- Carries a spraying turret across two rails on top of a mobile robot.
- Datum: the turret's vertical axis, x to the side, in mm.
- The rails run front to rear, 40 wide with middles at x ±163. Each has a slot at x ±173 that takes M5 slot nuts. They end 103 behind the axis.
- The turret's foot is 118 square and 8 thick. M6 screws from above at x ±47, y ±47.
- Only 20 of height is free underneath, and no tool reaches there once the deck is on.
- The turret weighs about 10 kg, with its centre some 220 above the deck. Jolts of 3 g in any direction.
- The spray's aim suffers if the deck sags.
- Wet with disinfectant. 100 a year.

The deck spans 286 mm between the rails, and stiffness sets its thickness. As a simple beam 186 wide, a 4.76 mm plate sags 0.4 mm under 10 kg. A 2.66 mm sheet would sag about 2.3 mm and let the turret nod.

Strength follows. A 3 g jolt gives 21 N·m from the weight, and a sideways one adds 32 N·m at the foot: 53,000 / 702 mm³ = 75 MPa, well within 5052-H32.

No spanner reaches below, so M6 nuts are pressed into the underside in 8.7 mm holes. The turret's screws then go in from above, and their ends stay within the free height.

The plate is 366 × 186, flush with the rails' outer sides. Four M5 screws at y ±73 put the fixings well outside the foot. It is laser-cut flat and powder-coated.

CAD program (FreeCAD, mm):

```python
"""Rear deck. The turret's axis stands at x = 0, y = 253; y runs to the rear, and the underside lies on z = 0."""

import FreeCAD as App
import Part
from FreeCAD import Vector

THICK = 4.76
BAR = 20
UPPER_X = 163
TURRET_Y = 253
FOOT_PITCH = 94
SIDES = (1, -1)
CLEAR = {3: 3.4, 4: 4.5, 5: 5.5, 6: 6.6, 8: 9, 10: 11}
CLINCH_HOLE = {4: 5.4, 5: 6.4, 6: 8.7}


def corners(w, h, x=0, y=0):
    return [(x + i * w / 2, y + j * h / 2) for i, j in ((1, 1), (-1, 1), (-1, -1), (1, -1))]


def holes(points, d):
    return [Part.makeCylinder(d / 2, THICK + 2, Vector(x, y, -1)) for x, y in points]


REAR_DECK_Y = (160, 346)
REAR_DECK_SCREWS = [(s * (UPPER_X + BAR / 2), y) for s in SIDES for y in (180, 326)]
FOOT_SCREWS = corners(FOOT_PITCH, FOOT_PITCH)


def rear_deck():
    front, rear = REAR_DECK_Y
    half_width = UPPER_X + BAR
    plate = Part.makeBox(2 * half_width, rear - front, THICK, Vector(-half_width, front, 0))
    plate = plate.makeFillet(3, [e for e in plate.Edges if e.BoundBox.ZLength > THICK / 2])
    return plate.cut(holes(REAR_DECK_SCREWS, CLEAR[5]) + holes([(x, y + TURRET_Y) for x, y in FOOT_SCREWS], CLINCH_HOLE[6]))


result = rear_deck()
Part.show(result)
```
